Ten times a year we need the pivot that hangs an artificial forearm on its upper-arm band. Measured outward from the band's centre, the plastic band lies from 40 to 41.5 mm and has a 10.3 mm hole; the yoke that carries the forearm's straps lies on it, with a 10.3 mm bore up to 46.4 mm and a 4.4 mm hole from there to its outer face at 50 mm. On that face sits a hand knob with an M4 thread 7 mm deep. Inside the band there is only 3 mm of soft lining before the wearer's skin, and a heavy bag in the hand pulls yoke and band apart sideways with 441 N.

The sideways pull decides the shape. An M4 shank alone would press on the 1.5 mm band with 441 / (4 × 1.5) = 74 MPa, too much for plastic. A 10 mm neck brings that to 29 MPa. The neck is 6.5 mm long, so it passes through the band into the yoke and stops 0.5 mm short of the bore's floor. The knob therefore clamps yoke and band, not the neck.

Beyond it a 4 mm shank with an M4 thread reaches about 5.4 mm into the knob.

The head is 14 mm across to spread the clamping force, but only 0.8 mm thick. Lying flat in the curved band, it stands 1.4 mm inward at most and leaves half of the lining over it. Its edge is chamfered.

I turn it from 303 stainless, which cuts cleanly and needs no coating, though sweat may pit it in time.

The model, in FreeCAD:

```python
"""Cuff stud. x points outward to the knob, from the head's face against the band, which lies 39.4 mm from the band's centre."""

import FreeCAD as App
import Part
from FreeCAD import Vector

STUD_HEAD = (14, 0.8)
STUD_D = 10
STUD_NECK = 6.5
STUD_L = 16


def outline(points):
    """The face inside a polygon; turned pieces give it as (x, radius)."""
    points = [Vector(x, r, 0) for x, r in points]
    return Part.Face(Part.makePolygon(points + points[:1]))


STUD = [(-STUD_HEAD[1], 0), (-STUD_HEAD[1], STUD_HEAD[0] / 2 - 0.5), (0.5 - STUD_HEAD[1], STUD_HEAD[0] / 2), (0, STUD_HEAD[0] / 2), (0, STUD_D / 2), (STUD_NECK - 0.5, STUD_D / 2), (STUD_NECK, STUD_D / 2 - 0.5),
        (STUD_NECK, 2), (STUD_L - 0.5, 2), (STUD_L, 1.5), (STUD_L, 0)]

result = outline(STUD).revolve(Vector(0, 0, 0), Vector(1, 0, 0), 360)
if result.Volume < 0:
    result.reverse()

Part.show(result)
```
